The cap covers the power connection on top of a motor and anchors its lead. Datum: the housing's top face, midway between two M2.5 threads at y ±8.3; x rearward, mm.

- Lead: 6.5 across, leaving forward at height 6. A rectangular metal collar is crimped on it, 11 wide, 9.2 high, 2.2 long, front face at x −8.5. The cap must hold it against 50 N of pull, and against push and twist.
- Rubber seal: gasket 19.2 x 22.4 x 1, to be squeezed to 0.8. Behind the collar a block, 10 wide and 11.5 high, from x −6.3 to −3.6, needs 0.5 of squeeze from above and 0.25 from each side.
- Inside: a plug at (7, −2), an earth screw at (2.2, 2.6), and four 1.6 cores, the highest bowing up to about 9.6.

At most 15 high. The housing is flat to 12.1 behind the datum. 200 V, hot, oily. 100,000 a year.

This is a small electrical cover with many inner features, so it is injection moulded in PA6-GF30 V0, and one core forms the whole inside. It measures 21.2 x 24.4 mm at the foot and 12.8 mm high, with tapered sides and walls of 1.8 mm.

The collar lies 0.1 to 0.3 mm behind the leaning front wall. A pull beds it on about 50 mm² round the gateway: 50 N gives 1 MPa. Two cheeks beside it, 0.3 mm clear at the foot, stop twist. They step inward behind the collar, which stops push, and there they squeeze the rubber block by 0.25 mm a side. The roof's underside at 11 mm presses it by 0.5 mm.

A rim 0.9 mm thick stands on the housing round a rebate of 0.8 mm, so the gasket's squeeze doesn't depend on screw torque.

The screws sit in open notches at 8.5 mm height, which keeps their heads below the top.

The part in CadQuery (millimetres):

```python
"""Power cap."""

import math

import cadquery as cq

DRAFT = 1
M25_CLEAR = 2.9
CAP_H = 12.8
CAP_R = 0.6
CAP_L, CAP_W, CAP_TOP_L, CAP_TOP_W, CAP_TOP_SHIFT = 21.2, 24.4, 20, 21.8, -0.35
CAP_SCREW, CAP_SEAT, CAP_NOTCH_W, CAP_NOTCH_DRAFT = 8.3, 8.5, 7, 4
POWER_H = 6
GATEWAY_W = 7.4
GATEWAY_R = 3.4
CAP_WALL, SKIRT_T, REBATE_H, CAP_BOSS_D = 1.8, 0.9, 0.8, 5.2
GRIP_W = 10
GRIP_L = 2.7
SIDE_SQUEEZE = 0.25
CHEEK_T = 0.9
ANCHOR_W = 11
ANCHOR_L = 2.2
ANCHOR_PLAY = 0.3
ANCHOR_FROM = CAP_WALL - CAP_L / 2 + ANCHOR_PLAY
GRIP_FROM = ANCHOR_FROM + ANCHOR_L
CAP_SCREWS = [(0, CAP_SCREW), (0, -CAP_SCREW)]


def cap_block(inset, bottom, top):
    """The cap's tapered block, less inset all round, between two heights."""
    sections = []
    for z in (bottom, top):
        k = z / CAP_H
        section = (
            cq.Sketch()
            .rect(CAP_L + k * (CAP_TOP_L - CAP_L) - 2 * inset, CAP_W + k * (CAP_TOP_W - CAP_W) - 2 * inset)
            .vertices()
            .fillet(CAP_R)
        )
        sections.append(section.moved(cq.Location(cq.Vector(k * CAP_TOP_SHIFT, 0, z))))
    return cq.Workplane("XY").placeSketch(*sections).loft(ruled=True)


def cap_slots(width, z, height, draft):
    """A round-ended slot from each screw out through the cap's side, widening upwards."""
    return (
        cq.Workplane("XY", origin=(0, 0, z))
        .pushPoints([(x, 2 * y) for x, y in CAP_SCREWS])
        .slot2D(2 * CAP_SCREW + width, width, 90)
        .extrude(height, taper=-draft)
    )


def cap_shell():
    return (
        cap_block(0, 0, CAP_H)
        .faces(">Z")
        .edges()
        .fillet(CAP_R - 0.2)
        .cut(cap_slots(CAP_NOTCH_W, CAP_SEAT, CAP_H, CAP_NOTCH_DRAFT))
    )


room = (
    cap_block(CAP_WALL, 0, CAP_H - CAP_WALL)
    .faces(">Z")
    .edges()
    .fillet(CAP_R - 0.1)
    .cut(cap_slots(CAP_NOTCH_W + 3, CAP_SEAT - CAP_WALL, CAP_H, CAP_NOTCH_DRAFT))
    .cut(cap_slots(CAP_BOSS_D, REBATE_H, CAP_SEAT, DRAFT))
)
# two stepped cheeks hold the lead's collar against push and twist, and squeeze the seal's block from the sides, as the roof does from above
outside, step = ANCHOR_W / 2 + ANCHOR_PLAY + CHEEK_T, GRIP_FROM + ANCHOR_PLAY
spread = 2 * CAP_H * math.tan(math.radians(DRAFT))
for start, inside in ((ANCHOR_FROM - 1, outside - CHEEK_T), (step, GRIP_W / 2 - SIDE_SQUEEZE)):
    length, width = GRIP_FROM + GRIP_L - start, outside - inside
    for side in (1, -1):
        cheek = (
            cq.Workplane("XY", origin=(start + length / 2, side * (inside + outside) / 2, REBATE_H))
            .rect(length, width)
            .workplane(offset=CAP_H)
            .rect(length + spread, width + spread)
            .loft(ruled=True)
        )
        room = room.cut(cheek)
room = room.union(cap_block(SKIRT_T, 0, REBATE_H))

# the lead's gateway
gateway = (
    cq.Workplane("YZ", origin=(-CAP_L / 2 - 1, 0, 0))
    .moveTo(GATEWAY_R, POWER_H)
    .lineTo(GATEWAY_W / 2, 0)
    .lineTo(-GATEWAY_W / 2, 0)
    .lineTo(-GATEWAY_R, POWER_H)
    .threePointArc((0, POWER_H + GATEWAY_R), (GATEWAY_R, POWER_H))
    .close()
    .extrude(CAP_WALL + 2)
)
screw_holes = cq.Workplane("XY").pushPoints(CAP_SCREWS).circle(M25_CLEAR / 2).extrude(CAP_H)

result = cap_shell().cut(room).cut(gateway).cut(screw_holes)
```
